Four AA cells (14.5 by 50.5 mm, plus pole up to 5.5 mm wide and at least 1 mm proud) power a 370 g toy robot that must survive 850 mm drops; this part holds them and ties the body's front and rear shells together. With x across from the middle, y from the axle and z from the floor, the cells lie across at y ±22.5, z 23 and 37.5, entering from below past 0.3 mm strip contacts; motors reach y ±15.3 above z 45; between the wells, from x ±14.6 to ±28, gear cases 24.1 mm across lie round the axle at z 29.5 and reach down to z 17.45; the shells' side walls start at x ±29.1, with 2.3 mm screws at y ±12.7, z 22.1, and their end grooves span z 26.9 to 28.5; the door closes at z 16 with a central M2.5 screw, and a 1.6 mm parking plate slides in along y at x −29.3. A reversed cell must make no contact; 100,000 a year.

Two wells with walls of about 1.2 mm, joined by a 1.3 mm floor, make one ABS moulding that opens up and down. The parting runs at the ledges that enter the shells' grooves. Only the side screws' pilots need slides, one on each side.

The motors overhang the wells: they reach 15.3 mm from the middle, while the wells' inner walls start at 13.8. So each roof draws in like a gable above z 41.

Beside every plus contact, ribs stand 0.5 mm proud and 5.8 mm apart. A plus pole passes between them; the flat end of a reversed cell stops on them.

The door's threaded insert goes in from above, so that tightening the screw pulls it onto a shoulder and not out. The parking plate hangs on a small rail in a channel under the floor, and its top edge bears on a pad at z 16, which takes the plate's share of the robot's weight.

The model, in CadQuery:

```python
"""Battery housing. Two wells and the floor between them, which the screws of the base and of the door go into."""

import math
import cadquery as cq

WALL = 1.6
THIN_WALL = 1.2  # gear cases and battery wells
DRAFT, LEAST_DRAFT, FINE_DRAFT = 1, 0.7, 0.55  # degrees on ribs, posts and bores
SHUT_DRAFT = 3  # degrees on the edges of a notch, where the halves of a mould shut on each other
THIN_CORNER_R = THIN_WALL / 2
ROOT_R = WALL / 4
PILOT_D = 1.84
CHEEK_X = (29.1, 30.3)  # side walls behind the wheels
BASE_SCREW_Y, BASE_SCREW_Z = 12.7, 22.1  # through the cheeks of both shells into the battery housing
WELL_Y = 22.5
CELL_Z = (23, 37.5)
WELL_X, WELL_HALF = 27.35, 7.45  # at the eaves
HOUSING_X, HOUSING_HALF, HOUSING_Z, LEDGE_Z, PARTING_Y = 28.55, 8.7, 16, 27, 19
EAVES_Z, RIDGE_Z, ROOF_Z, ROOF_HALF = 40.5, 45, 46.1, 3.5
WELL_ROOM, GABLE_R = [(HOUSING_Z, WELL_HALF + 0.24), (EAVES_Z, WELL_HALF), (RIDGE_Z, 3.1)], 1.2  # z, half width; the radius at eaves and ridge
CONTACT_T = 0.3
BLADE = 2.7
WING = 3.8
TAB = 1.3
SLOT_PLAY = 0.05
CONTACT_X, PLUS_X = 27.05, (26.5, 24.8)  # faces of the strips in the end walls' slots, and of the plus contacts of the lower and the upper cell
GUARD, GUARD_PROUD = (2.9, 5.2), 0.5  # ribs beside the plus contacts, which keep the flat end of a reversed cell off them
BRIDGE_ROOT_Z, LOWER_SLOT_Z, UPPER_SLOT_Z = 28, (34.5, 38.5), (RIDGE_Z, 48)
INSERT_Z = 22.2  # set in from above, so that the door's screw draws it onto a shoulder
STAND_X, STAND_HALF, STAND_PLAY, STAND_SOCKET_Z = (-30.1, -28.5), 15.4, 0.05, 10.5
STAND_RAIL, STAND_RAIL_HALF, STAND_RAIL_Z = 0.55, 5, 12  # how far it enters the stand's groove, half its length, its top


def slope(degrees):
    return math.tan(math.radians(degrees))


def both_sides(points):
    """Half an outline, followed by its mirror image."""
    return [*points, *((-u, v) for u, v in reversed(points) if u)]


def faceted(rings):
    """A solid with flat sides through polygons of as many corners each."""
    sides = [[a[k - 1], a[k], b[k], b[k - 1]] for a, b in zip(rings, rings[1:]) for k in range(len(a))]
    faces = [cq.Face.makeFromWires(cq.Wire.makePolygon(corners, close=True)) for corners in (rings[0], rings[-1], *sides)]
    return cq.Workplane(obj=cq.Solid.makeSolid(cq.Shell.makeShell(faces)))


def rib(x0, x1, y0, y1, z, length, draft=DRAFT):
    """A rectangle pushed up from z (down for a negative length), narrowing by the draft."""
    rings = []
    for w, inset in ((z, 0), (z + length, abs(length) * slope(draft))):
        i, j = inset * math.copysign(1, x1 - x0), inset * math.copysign(1, y1 - y0)
        rings.append([(x0 + i, y0 + j, w), (x1 - i, y0 + j, w), (x1 - i, y1 - j, w), (x0 + i, y1 - j, w)])
    return faceted(rings)


def block(x0, x1, y0, y1, z0, z1):
    return cq.Workplane("XY", origin=(x0, y0, z0)).box(x1 - x0, y1 - y0, z1 - z0, centered=False)


def pair(shape):
    """A feature of the left side, and its twin on the right."""
    return shape.mirror("YZ", union=True)


def well(levels):
    """A solid about a well's middle. levels: z, half length, half width."""
    return faceted([[(u * x, v * y, z) for u, v in ((1, -1), (1, 1), (-1, 1), (-1, -1))] for z, x, y in levels])


def slot(face, half, z0, z1):
    """Room for a contact's strip, which is pushed in from below."""
    return block(face - SLOT_PLAY, face + CONTACT_T + SLOT_PLAY, -half - SLOT_PLAY, half + SLOT_PLAY, z0, z1)


def cell_room():
    """The inside of a well. The bridge lies at -x, behind its guard ribs; at +x a wall keeps the lower and the upper contact apart."""
    lean = slope(FINE_DRAFT)
    faces = [end * (x - GUARD_PROUD - (ROOF_Z - z) * lean) for end, x, z in zip((-1, 1), PLUS_X, CELL_Z)]
    guards = [
        rib(face, math.copysign(30, face), s * GUARD[0], s * GUARD[1], ROOF_Z, -31, FINE_DRAFT).val()
        for face in faces
        for s in (1, -1)
    ]
    room = (
        well([(z, WELL_X + (EAVES_Z - z) * lean, half) for z, half in WELL_ROOM])
        .clean()
        .edges("|X")
        .filter(lambda edge: edge.Center().z > HOUSING_Z + 0.1)
        .sort(lambda edge: -round(edge.Center().z, 6))
        .fillet(GABLE_R)
        .cut(cq.Workplane().newObject(guards))
    )
    for beside, radius in ((True, THIN_CORNER_R), (False, ROOT_R)):  # the end walls' corners, beside the guard ribs and between them, from the top down
        room = (
            room.edges()
            .filter(
                lambda edge: abs(edge.Center().x) > WELL_X - 0.1
                and edge.Center().z > HOUSING_Z + 0.1
                and (abs(edge.Center().y) > GUARD[1] - 1) == beside
            )
            .sort(lambda edge: -round(edge.Center().z, 6))
            .fillet(radius)
        )
    bridge = block(-WELL_X - 0.3, SLOT_PLAY - CONTACT_X, -WING - SLOT_PLAY, WING + SLOT_PLAY, HOUSING_Z, BRIDGE_ROOT_Z)
    return (
        room.cut(rib(PLUS_X[1] + CONTACT_T, 30, -4, 4, ROOF_Z, CELL_Z[1] - ROOF_Z, FINE_DRAFT))
        .cut(block(CONTACT_X - 0.95, 30, -4, 4, LOWER_SLOT_Z[0], CELL_Z[1]))
        .union(slot(CONTACT_X, BLADE, *LOWER_SLOT_Z))
        .union(slot(CONTACT_X, TAB, LOWER_SLOT_Z[1], LOWER_SLOT_Z[1] + 1))
        .union(slot(PLUS_X[1], TAB, *UPPER_SLOT_Z))
        .union(bridge.intersect(well([(z, WELL_X + (EAVES_Z - z) * lean, 6) for z, _ in WELL_ROOM])))
    )


def in_wells(shape):
    return shape.translate((0, -WELL_Y, 0)).union(shape.translate((0, WELL_Y, 0)))


def tab_notch():
    """Lays the lower contact's tab bare for its lead."""
    return rib(CONTACT_X - SLOT_PLAY, 32, -BLADE, BLADE, LOWER_SLOT_Z[1] + 1, 8, -FINE_DRAFT)


def well_skin():
    """The outside of the rear well, under its gabled roof. It draws in above and below the ledge, and from the floor up toward the other well."""
    more, radius = (LEDGE_Z - HOUSING_Z) * slope(FINE_DRAFT), THIN_CORNER_R + THIN_WALL
    foot = cq.Sketch().rect(2 * (HOUSING_X + 2 * more), 2 * (HOUSING_HALF + 2 * more)).vertices().fillet(radius + more)
    waist = cq.Sketch().rect(2 * (HOUSING_X + more), 2 * (HOUSING_HALF + more)).vertices().fillet(radius)
    gable = (
        cq.Workplane("YZ", origin=(0, WELL_Y, 0))
        .polyline(both_sides([(10, HOUSING_Z), (10, EAVES_Z - 0.8), (ROOF_HALF, ROOF_Z)]))
        .close()
        .extrude(30, both=True)
    )
    # between the wells, the mould's parting steps down from the ledges to the floor
    below_ledge = (
        cq.Workplane("YZ")
        .polyline([(PARTING_Y, HOUSING_Z), (40, HOUSING_Z), (40, LEDGE_Z), (PARTING_Y + (LEDGE_Z - HOUSING_Z) * slope(SHUT_DRAFT), LEDGE_Z)])
        .close()
        .extrude(40, both=True)
    )
    lower = cq.Workplane("XY", origin=(0, WELL_Y, LEDGE_Z)).placeSketch(waist).extrude(HOUSING_Z - LEDGE_Z, taper=FINE_DRAFT)
    return (
        cq.Workplane("XY", origin=(0, WELL_Y, HOUSING_Z))
        .placeSketch(foot)
        .extrude(ROOF_Z + 1 - HOUSING_Z, taper=FINE_DRAFT)
        .intersect(gable)
        .cut(below_ledge)
        .union(lower)
    )


def ledge():
    """Lies between a shell's shelves. Its root is rounded, and runs out in the well's wall."""
    wall, tip, top = WELL_Y + HOUSING_HALF + 0.08, 33.8, LEDGE_Z + 1.4
    return (
        cq.Workplane("YZ")
        .moveTo(wall - 0.5, LEDGE_Z - 1)
        .lineTo(wall, LEDGE_Z - 1)
        .lineTo(wall, LEDGE_Z - ROOT_R)
        .tangentArcPoint((ROOT_R, ROOT_R))
        .lineTo(tip, LEDGE_Z)
        .lineTo(tip, top)
        .lineTo(wall + ROOT_R, top)
        .tangentArcPoint((-ROOT_R, ROOT_R))
        .lineTo(wall, top + 1)
        .lineTo(wall - 0.5, top + 1)
        .close()
        .extrude(18, both=True)
    )


def stand_window(more=0.0):
    """The room over the stand's rail, up through the pad; the stand's catch clicks into it. Its ends lean, because the mould shuts on them."""
    x0, x1, half, rise = STAND_X[0] - STAND_PLAY - more, STAND_X[1] + STAND_PLAY + more, STAND_RAIL_HALF + 0.2, HOUSING_Z + 2 - STAND_RAIL_Z
    levels = [(STAND_RAIL_Z + up, (x1 - x0) / 2 + up * slope(FINE_DRAFT), half + up * slope(SHUT_DRAFT)) for up in (0, rise)]
    return well(levels).translate(((x0 + x1) / 2, 0, 0))


floor, boss_end, between = HOUSING_Z + 1.3, CHEEK_X[0] - 0.15, WELL_Y - HOUSING_HALF
socket = STAND_X[0] - 1.2, STAND_X[1] + 1.1, -STAND_RAIL_HALF - 1.7, STAND_RAIL_HALF + 1.7


def is_root(edge):
    """The inside corners between the wells: on the floor, up the wells' walls, and where the post meets its ribs."""
    x, y, z = abs(edge.Center().x), abs(edge.Center().y), edge.Center().z
    if x > 22 or y > between + 0.1:
        return False
    return abs(z - floor) < 0.01 or (y > between - 0.3 and floor < z < 28) or (2.5 < x < 2.7 and floor < z < INSERT_Z + 0.1)


rear = well_skin().union(ledge())
post = cq.Solid.makeCone(3.5 + (INSERT_Z - floor) * slope(DRAFT), 3.5, INSERT_Z - floor, cq.Vector(0, 0, floor), cq.Vector(0, 0, 1))
boss = [(-2.47, HOUSING_Z), (-2.4, BASE_SCREW_Z + 0.3), (-0.9, BASE_SCREW_Z + 2.4), (1.9, BASE_SCREW_Z + 2.4), (2, HOUSING_Z)]
bosses = (
    cq.Workplane("YZ", origin=(0, BASE_SCREW_Y, 0))
    .polyline(boss)
    .close()
    .extrude(30)
    .intersect(rib(21, boss_end, -20, 20, HOUSING_Z, 10, FINE_DRAFT))
)
housing = (
    rear.union(rear.rotate((0, 0, 0), (0, 0, 1), 180))
    .union(block(-HOUSING_X, HOUSING_X, -16, 16, HOUSING_Z, floor))
    .union(cq.Workplane(obj=post))
    .union(pair(rib(2.6, 3.9, -14.6, 14.6, floor, 10.5, LEAST_DRAFT)))
    .union(pair(bosses).mirror("XZ", union=True))
    .union(block(socket[0], -HOUSING_X + 0.5, -STAND_HALF, STAND_HALF, HOUSING_Z, floor))  # the pad on which the stand bears
    .edges()
    .filter(is_root)
    .fillet(THIN_CORNER_R)
)

# the holes in which the base's screws form their threads, and the cores of their bosses
pilot = cq.Solid.makeCone(PILOT_D / 2, PILOT_D / 2 - 7 * slope(LEAST_DRAFT), 7, cq.Vector(boss_end, BASE_SCREW_Y, BASE_SCREW_Z), cq.Vector(-1, 0, 0))
core = rib(22.2, 27.3, BASE_SCREW_Y - 1.2, BASE_SCREW_Y + 0.9, HOUSING_Z, 3.9).edges("not <Z").fillet(THIN_CORNER_R)
housing = housing.cut(pair(cq.Workplane(obj=pilot)).mirror("XZ", union=True)).cut(pair(core).mirror("XZ", union=True))

housing = (
    housing.union(in_wells(rib(PLUS_X[1] - 1.2, CONTACT_X - 0.4, -TAB - 1.2, TAB + 1.2, ROOF_Z, UPPER_SLOT_Z[1] - ROOF_Z)))
    .cut(in_wells(cell_room()))
    .cut(in_wells(tab_notch()))
    .cut(cq.Workplane("XY", origin=(0, 0, INSERT_Z)).circle(3.5 / 2).extrude(-4))
    .cut(cq.Workplane("XY", origin=(0, 0, HOUSING_Z)).circle(2.7 / 2).extrude(3))
    .cut(cq.Workplane("XY", origin=(0, 0, HOUSING_Z)).circle(5 / 2).extrude(1))
)

# the stand's channel, with a rail on its inner wall
housing = (
    housing.union(rib(*socket, HOUSING_Z, STAND_SOCKET_Z - HOUSING_Z))
    .cut(rib(STAND_X[0] - STAND_PLAY, STAND_X[1] + STAND_PLAY, -10, 10, HOUSING_Z, STAND_SOCKET_Z - HOUSING_Z, -FINE_DRAFT))
    .union(block(STAND_X[1] - STAND_RAIL, STAND_X[1] + 0.5, -STAND_RAIL_HALF, STAND_RAIL_HALF, STAND_SOCKET_Z, STAND_RAIL_Z))
    .cut(stand_window(0.05))
)

result = housing
```
